- Holds a warning light's pole upright on the frame of an outdoor rover.
- Datum: the rail's flat top face, on the centre line of a 6 mm slot that takes M5 slot nuts.
- Pole: tube, 18 mm outside, 3 mm wall, 273 mm long. Its lower end stands 7 mm above the datum.
- The pole has a cable bush on its inboard side; keep everything below 33 mm there.
- A deck sheet 3 mm thick lies on the same rail, with its edge 14 mm inboard of the slot's centre line.
- The light weighs 65 g, and its top is 330 mm above the rail. Driving shakes it.
- The pole must come out without taking the foot off the rail.
- Mud and splashes. One a year.

The pole needs a deep socket and a flat base that reaches past it to two slot screws. One block of 6061 milled from above gives both, with no weld to pull the socket out of square.

The base is 64 x 28 x 7 mm. Its screws are 23 mm from the middle, which leaves 4.7 mm between an 8.5 mm cap head and the round boss. The 28 mm width just reaches the deck's edge, so it must not come out oversize.

The boss is 26 mm high and stays 7 mm below the cable bush. Its 18.2 mm socket is 19 mm deep, and the pole rests on the 7 mm floor. The wall is 4.9 mm thick, enough thread for one M4 set screw, 17 mm up on the outboard side. Loosening it frees the pole. The block is tumbled and anodised against the wet.

The model, in CadQuery:

```python
"""Pole foot."""

import cadquery as cq

CLEAR = {3: 3.4, 4: 4.5, 5: 5.5, 6: 6.6}
POLE_D = 18
POLE_FOOT, POLE_FOOT_CORNER, POLE_BOSS_H, POLE_SCREW_X, POLE_SET_Z = (64, 28, 7), 5, 26, 23, 17

POLE_SOCKET = POLE_D + 0.2

foot = (
    cq.Workplane("XY")
    .box(*POLE_FOOT, centered=(True, True, False))
    .edges("|Z")
    .fillet(POLE_FOOT_CORNER)
    .union(cq.Workplane("XY").circle(POLE_FOOT[1] / 2).extrude(POLE_BOSS_H))
    .copyWorkplane(cq.Workplane("XY", origin=(0, 0, POLE_BOSS_H)))
    .circle(POLE_SOCKET / 2)
    .cutBlind(-(POLE_BOSS_H - POLE_FOOT[2]))
    .copyWorkplane(cq.Workplane("XY", origin=(0, 0, POLE_FOOT[2])))
    .pushPoints([(x, 0) for x in (-POLE_SCREW_X, POLE_SCREW_X)])
    .circle(CLEAR[5] / 2)
    .cutBlind(-POLE_FOOT[2])
    .copyWorkplane(cq.Workplane("XZ", origin=(0, -POLE_FOOT[1] / 2, POLE_SET_Z)))
    .circle(4 / 2)
    .cutBlind(-POLE_FOOT[1] / 2)
)

result = foot
```
